This is the body of a 10 mL storage flask for air-sensitive solvents (THF, toluene, dichloromethane); 2,000 a year. Heights are from the valve seat's lower edge, on the valve's upright axis.

- Hold 10 mL below the seat.
- Piston: 60° cone nose, 4 mm across at height 0, on a 9 mm body. Its seals need a 10 mm bore from 23 to 35. It lifts 4 mm, and unscrews upwards for filling.
- Passage when open: 10 mm² or more.
- Knob: 26 mm across, skirt down to 35.5, female round thread 20 x 3 mm, 1 mm deep. Its inside would bottom at 63.8; keep 2 mm spare. Thrust 120 N.
- Standard 14/20 socket, mouth up, with a 20.5 mm bead for its clip, 20 mm clear of the knob.
- The piston's pointer, at 24.5 when shut, must be readable.
- Full vacuum; bulb from -196 to 120 °C.

Solvents, cold and a readable pointer all point to clear borosilicate glass 3.3, worked from tube on a lathe and annealed. A 29 mm ball with a 1.3 mm wall, plus neck and throat, holds about 10.6 mL and sees only 0.6 MPa under vacuum.

The throat matches the nose at 4 mm, or 12.6 mm². The seat is polished only from 4 to 5 mm across, to concentrate the thrust. The 10 mm bore is polished up to 40.5, then opens at 18° to a 14 mm mouth that leads the seals in.

The arm's 6 mm bore faces the piston across 0.5 mm, which alone would pass only 9.4 mm². A 4 mm flare roughly doubles that and still ends over 4 mm below the seals. The arm climbs at 6°, so liquid drains back.

With the socket's axis 46 mm out, its bead clears the knob by 22.7 mm. The rim stops at 59.5, leaving 4.3 mm spare. Five shallow ticks, 1 mm apart, start at the pointer.

CAD program (CadQuery, mm):

```python
"""Flask. Heights here are from the bottom of the bulb; the valve seat's lower edge, the brief's zero, is at 44.5."""

from math import cos, radians, sin, sqrt, tan
import cadquery as cq

BULB_D, BULB_WALL, NECK_R = 29, 1.3, 12
BARREL_D, BORE_D = 12.7, 10
THROAT_D, THROAT_Z, SEAT_Z = 4, 36, 44.5
SEAT_D, SEAT_ANGLE = 5, 30  # narrow polished band and its half angle
BORE_TOP, LEAD_ANGLE, LEAD_R = 85, 18, 4  # the seals' lead-in, under the knob
MOUTH_D, RIM_Z, RIM_BREAK = 14, 104, 0.6  # threaded mouth
DRIVE_D = 20
ARM_SLOPE, ARM_WALL, SEAL_R = 6, 1.5, 2.5
BEND_R, BEND_TOP = 20, 78
BEND_DS = (9, 9.6, 11, 12.8, 14.7, 16.3, 17.2)  # the arm widens round its bend
SOCKET_X, SOCKET_TOP, SOCKET_D, BEAD_D, BEAD_H = 46, 108.5, 18, 20.5, 5
JOINT_D, JOINT_L, JOINT_TAPER = 14.5, 20, 0.1  # standard taper socket NS 14/20
JOINT_LEAD = 0.5  # lead-in at its mouth
SCALE_Z, TICKS, TICK_STEP = 69, 5, 1
TICK_R, TICK_DEPTH = 0.8, 0.02  # round and no deeper than the enamel that fills them, so the wall is not notched
TICK_FROM, TICK_SHORT, TICK_LONG = 265, 24, 34  # degrees round the barrel
MOUTH_Z = BORE_TOP + (MOUTH_D - BORE_D) / 2 / tan(radians(LEAD_ANGLE))
JOINT_Z = SOCKET_TOP - JOINT_L
JOINT_END_D = JOINT_D - JOINT_TAPER * JOINT_L


def seat_rise(d):
    """Height above the seat's lower edge at which its cone is d across."""
    return (d - THROAT_D) / 2 / tan(radians(SEAT_ANGLE))


def bend_plane(angle):
    """The plane across the arm where it climbs at this angle."""
    a = radians(angle)
    centre = (SOCKET_X - BEND_R + BEND_R * sin(a), 0, BEND_TOP - BEND_R * cos(a))
    return cq.Plane(origin=centre, xDir=(0, 1, 0), normal=(cos(a), 0, sin(a)))


BEND_PLANES = [bend_plane(ARM_SLOPE + (90 - ARM_SLOPE) * k / (len(BEND_DS) - 1)) for k in range(len(BEND_DS))]
ARM_L = BEND_PLANES[0].origin.x / cos(radians(ARM_SLOPE))
BARREL_OUTSIDE = [(BARREL_D / 2, BORE_TOP - 1, LEAD_R), (DRIVE_D / 2, MOUTH_Z, 2), (DRIVE_D / 2, RIM_Z, 1.2)]
BARREL_INSIDE = [
    (BARREL_D / 2 - BULB_WALL, THROAT_Z, 1.5), (THROAT_D / 2, THROAT_Z, 1),
    (THROAT_D / 2, SEAT_Z), (SEAT_D / 2, SEAT_Z + seat_rise(SEAT_D)),
    (BORE_D / 2, SEAT_Z + seat_rise(SEAT_D) + (BORE_D - SEAT_D) / 2, 2),
    (BORE_D / 2, BORE_TOP, LEAD_R), (MOUTH_D / 2, MOUTH_Z, LEAD_R),
    (MOUTH_D / 2, RIM_Z - RIM_BREAK), (MOUTH_D / 2 + RIM_BREAK, RIM_Z)]
SOCKET_OUTSIDE = [
    (BEND_DS[-1] / 2, BEND_TOP), (SOCKET_D / 2, JOINT_Z - 3), (SOCKET_D / 2, SOCKET_TOP - BEAD_H, 0.6),
    (BEAD_D / 2, SOCKET_TOP - BEAD_H + 1.2, 2), (BEAD_D / 2, SOCKET_TOP, 2.3)]
SOCKET_INSIDE = [
    (BEND_DS[-1] / 2 - ARM_WALL, BEND_TOP), (BEND_DS[-1] / 2 - ARM_WALL, JOINT_Z - 0.6, 1.5),
    (JOINT_END_D / 2, JOINT_Z), ((JOINT_D - JOINT_TAPER * JOINT_LEAD) / 2, SOCKET_TOP - JOINT_LEAD),
    (JOINT_D / 2 + JOINT_LEAD, SOCKET_TOP)]


def bulb_outline(wall):
    """Bulb and neck, this far inside the skin: bottom, equator, start and end of the neck's blend."""
    ball, centre = BULB_D / 2 - wall, BULB_D / 2
    reach, out = BULB_D / 2 + NECK_R, BARREL_D / 2 + NECK_R
    rise = sqrt(reach**2 - out**2)
    return (0, wall), (ball, centre), (ball * out / reach, centre + ball * rise / reach), (BARREL_D / 2 - wall, centre + rise)


def half_section(points, bulb_wall=None):
    """A face between the axis and the points, their corners rounded; on the bulb if its wall is given."""
    corners = [p[:2] for p in points]
    if bulb_wall is None:
        outline = cq.Workplane("XY").moveTo(0, corners[0][1])
    else:
        first, equator, blend, last = bulb_outline(bulb_wall)
        outline = (
            cq.Workplane("XY")
            .moveTo(*first)
            .threePointArc(equator, blend)
            .tangentArcPoint(last, relative=False)
        )
    outline = outline.polyline([*corners, (0, corners[-1][1])], includeCurrent=True).close()
    section = cq.Sketch().face(outline.val())
    for r, z, radius in (p for p in points if len(p) == 3):
        section = section.vertices(cq.selectors.NearestToPointSelector((r, z, 0))).fillet(radius).reset()
    return section


def glass_form(barrel, socket, bulb_wall, arm_wall):
    """The flask's skin, or with walls the room inside it."""
    body = cq.Workplane("XZ").placeSketch(half_section(barrel, bulb_wall)).revolve(360, (0, 0), (0, 1))
    arm = cq.Workplane(BEND_PLANES[0]).circle(BEND_DS[0] / 2 - arm_wall).extrude(-ARM_L)
    body = body.union(arm).edges("%BSPLINE").fillet(SEAL_R + arm_wall)
    bend = cq.Solid.makeLoft(
        [cq.Workplane(plane).circle(d / 2 - arm_wall).val() for plane, d in zip(BEND_PLANES, BEND_DS)]
    )
    top = (
        cq.Workplane("YZ", origin=(SOCKET_X, 0, 0))
        .placeSketch(half_section(socket))
        .revolve(360, (0, 0), (0, 1))
    )
    return body.union(cq.Workplane(obj=bend)).union(top)


skin = glass_form(BARREL_OUTSIDE, SOCKET_OUTSIDE, 0, 0)
room = glass_form(BARREL_INSIDE, SOCKET_INSIDE, BULB_WALL, ARM_WALL)
flask = skin.cut(room)
for k in range(TICKS):  # lift scale, 0 to 4 mm
    arc = TICK_LONG if k in (0, TICKS - 1) else TICK_SHORT
    tick = (
        cq.Workplane("XZ")
        .moveTo(BARREL_D / 2 + TICK_R - TICK_DEPTH, SCALE_Z + k * TICK_STEP)
        .circle(TICK_R)
        .revolve(arc, (0, 0), (0, 1))
        .rotate((0, 0, 0), (0, 0, 1), TICK_FROM - arc)
    )
    flask = flask.cut(tick)

result = flask
```
